Each drive wheel of the robot turns on a fixed 16 mm axle with one flat, 6.5 from its centre. The axle lies in an aluminium block that is open at the bottom, with the flat facing down. We need the piece that presses on that flat and stops the axle turning.

The block is 46 across the axle and 40 along it. Its underside is 5.5 below the axle's centre, so the flat stands 1 proud. It has four M6 threads, 15 either side of the axle and 11 either side of the block's middle. The M6 screws are tightened to 3 N m.

The motor's peak torque is 13 N m, in both directions. Expect floor dust and some damp from cleaning. Two per robot, 200 a year.

Four M6 at 3 N m pull 3 / (0.2 x 0.006) = 2.5 kN each, 10 kN together. The flat is 4.6 wide each side of the centre, so the clamp resists 10 kN x 4.6 mm = 46 N m, over three times the motor's peak.

The plate works as a short beam: the flat pushes in the middle and the screws pull 15 to each side. In the middle the moment is 5,000 x (15 - 2.3) = 63.5 N m. With 40 x 8² / 6 = 427 mm³ the stress is 149 MPa, which S235 takes. At 6 mm it would be 265 MPa, and the plate would start to yield before the screws reached their torque. So it is 8 thick.

The outline is 50 x 40 with 4 mm corners: as long as the block, and 2 wider on each side. It stays flat, with no step for the axle, because the flat already stands proud. Laser cutting from plate suits so plain a shape. The four holes are 6.6, and zinc plating keeps rust off.

CAD program (OpenSCAD, mm):

```openscad
// Axle clamp plate. z = 0 is the face on the axle's flat, 6.5 below the axle's centre, and z points down; x runs across the axle.

$fn = 96;

clearance_6 = 6.6;
profile = 40;
block_w = 46;
clamp_t = 8;
clamp_screws = [30, 22];
sides = [-1, 1];
corner_r = 4;

module at_corners_of(size) {
    for (i = sides, j = sides)
        translate([i * size[0] / 2, j * size[1] / 2])
            children();
}

linear_extrude(height = clamp_t)
    difference() {
        offset(r = corner_r)
            square([block_w + 4 - 2 * corner_r, profile - 2 * corner_r], center = true);
        at_corners_of(clamp_screws)
            circle(d = clearance_6);
    }
```
